Design the cover that keeps rain and pesticide spray off the flight electronics of a farm drone. It sits in full sun, and a satellite receiver must see the sky through it.

Heights z count from the arm plane, radii r from the hub's axis.
- Electronics: up to z 71.5 within r 21, z 58.5 within r 35, z 54.5 within r 57 and z 43.5 within r 76.5.
- Tray below: rim r 92.6 to 94.6, top at z -1, carrying 3 mm foam strips.
- Six arms every 60°, 38 mm round, with flat tops at z 18 and an M3 thread there at r 99.5.
- A rubber cuff on each arm, r 89.5 to 96, stands 1.65 mm proud.
- Between the arms the tank's wall stands at r 101 at z -8.

The barometer inside needs outside air through a bought push-in membrane vent for a 4 mm hole. The cover comes off for service. Volume: 1,000 a year.

Sun, spray and radio together point to a plastic that weathers well: ASA, injection moulded in white, nominally 2 mm thick.

The shell is a half ellipsoid, 97 mm in radius and 80 mm high. Its inside reaches z 78, so the receiver at 71.5 stays clear. An 8 mm skirt hangs outside the tray's rim, and a ledge at z 1 squeezes the 3 mm foam to 2 mm.

Six doorways straddle the arms. Their jambs spread 3° downward, so the cover draws straight off the mould and drops straight over the arms. Inside, each doorway stands 1.45 mm off the arm and squeezes the cuff by 0.2 mm. At its outer lip the gap beside the arm is only 0.3 mm, which shields the rubber.

A 3 mm tab over each doorway rests on the arm's flat top and takes one M3 screw. The 4 mm vent hole is drilled in a jig afterwards, because it points out of the sloping side, at an angle to the mould's pull.

CAD program (CadQuery, mm):

```python
"""Dome."""

import math
import cadquery as cq

ARMS = 6
DRAFT = 1
SLOPE = math.tan(math.radians(DRAFT))
M3_CLEAR = 3.4
DOME_R, DOME_H, DOME_WALL, DOME_SKIRT = 97, 80, 2, 8
DOME_VENT_D, DOME_VENT_ANGLE, DOME_VENT_RISE = 4, 113, 38  # the barometer's way to the outside air
LIP_R, LIP_TOP, LIP_END, DOME_SCREW_R = 22, 21, 99, 99.5
SEAL_HIGH = 3
SEAL_SQUEEZE = 1
LEDGE_R = 93.3
CUFF_X = 89.5
CUFF_LEN = 6.5
CUFF_ROOM = 1.45
TRAY_TOP = -1
PLATE_OUT = 88
PLATE_IN = 60
STUB_D = 38
STUB_FLAT = 18


def polar(r, angle, z=0):
    return cq.Vector(r * math.cos(math.radians(angle)), r * math.sin(math.radians(angle)), z)


def dome_body(inset=0):
    r, h = DOME_R - inset, DOME_H - inset
    start = math.radians(1)
    return (
        cq.Workplane("YZ")
        .moveTo(r * math.cos(start), h * math.sin(start))
        .ellipseArc(r, h, 1, 90)
        .lineTo(0, -DOME_SKIRT)
        .lineTo(r + 1.2 * SLOPE * DOME_SKIRT, -DOME_SKIRT)
        .close()
        .revolve(360, (0, 0, 0), (0, 1, 0))
    )


def arch(radius, top, x, length):
    """A doorway over a stub, from x outward; its jambs spread downward."""
    shoulder_angle = math.degrees(math.asin(top / radius))
    foot = polar(radius, 3)
    bow = polar(radius, (3 + shoulder_angle) / 2)
    shoulder = polar(radius, shoulder_angle)
    spread = foot.x + (foot.y + DOME_SKIRT) * math.tan(math.radians(3))
    return (
        cq.Workplane("YZ")
        .workplane(offset=x)
        .moveTo(-spread, -DOME_SKIRT)
        .lineTo(spread, -DOME_SKIRT)
        .lineTo(foot.x, foot.y)
        .threePointArc((bow.x, bow.y), (shoulder.x, shoulder.y))
        .lineTo(-shoulder.x, shoulder.y)
        .threePointArc((-bow.x, bow.y), (-foot.x, foot.y))
        .close()
        .extrude(length)
    )


def block(end, draft):
    """A drafted block that limits an arch at its outer end."""
    return (
        cq.Workplane("XY")
        .workplane(offset=-DOME_SKIRT)
        .moveTo(end / 2, 0)
        .rect(end, 60)
        .extrude(35, taper=draft)
    )


def dome_skin():
    tab_start, tab_end = DOME_R - 6, DOME_SCREW_R + 4.5
    tab = (
        cq.Workplane("XY")
        .workplane(offset=STUB_FLAT)
        .moveTo((tab_start + tab_end) / 2, 0)
        .rect(tab_end - tab_start, 9)
        .extrude(LIP_TOP - STUB_FLAT)
        .edges("|Z")
        .fillet(3)
    )
    collar = arch(LIP_R, LIP_TOP, PLATE_OUT, 15).intersect(block(LIP_END, 2)).union(tab)
    skin = dome_body()
    for i in range(ARMS):
        skin = skin.union(collar.rotate((0, 0, 0), (0, 0, 1), i * 360 / ARMS))
    return skin


def dome_door():
    """A doorway that clears the stub at the lip and, further in, takes its cuff."""
    return (
        arch(STUB_D / 2 + CUFF_ROOM, STUB_FLAT + CUFF_ROOM, PLATE_IN, DOME_R)
        .intersect(block(CUFF_X + CUFF_LEN + 0.7, DRAFT))
        .union(arch(STUB_D / 2 + 0.3, STUB_FLAT, PLATE_IN, 2 * DOME_R))
    )


def dome_vent_seat():
    """The vent's place on the outside of the dome, and the way out from there."""
    cos, sin, _ = polar(1, DOME_VENT_RISE).toTuple()
    return polar(DOME_R * cos, DOME_VENT_ANGLE, DOME_H * sin), polar(DOME_H * cos, DOME_VENT_ANGLE, DOME_R * sin).normalized()


ledge, door = TRAY_TOP + SEAL_HIGH - SEAL_SQUEEZE, dome_door()
ledge_ring = (
    cq.Workplane("YZ")
    .polyline([(LEDGE_R, ledge), (DOME_R, ledge), (DOME_R, DOME_H), (LEDGE_R - SLOPE * DOME_H, DOME_H)])
    .close()
    .revolve(360, (0, 0, 0), (0, 1, 0))
)
room = dome_body(DOME_WALL).cut(ledge_ring)
screw_hole = cq.Workplane("XY").moveTo(DOME_SCREW_R, 0).circle(M3_CLEAR / 2).extrude(LIP_TOP)

dome = dome_skin().cut(room)
for i in range(ARMS):
    angle = i * 360 / ARMS
    dome = dome.cut(door.rotate((0, 0, 0), (0, 0, 1), angle))
    dome = dome.cut(screw_hole.rotate((0, 0, 0), (0, 0, 1), angle))

at, out = dome_vent_seat()
vent = (
    cq.Workplane(cq.Plane(origin=(at + out).toTuple(), normal=(out * -1).toTuple()))
    .circle(DOME_VENT_D / 2)
    .extrude(2 * DOME_WALL)
)

result = dome.cut(vent)
```
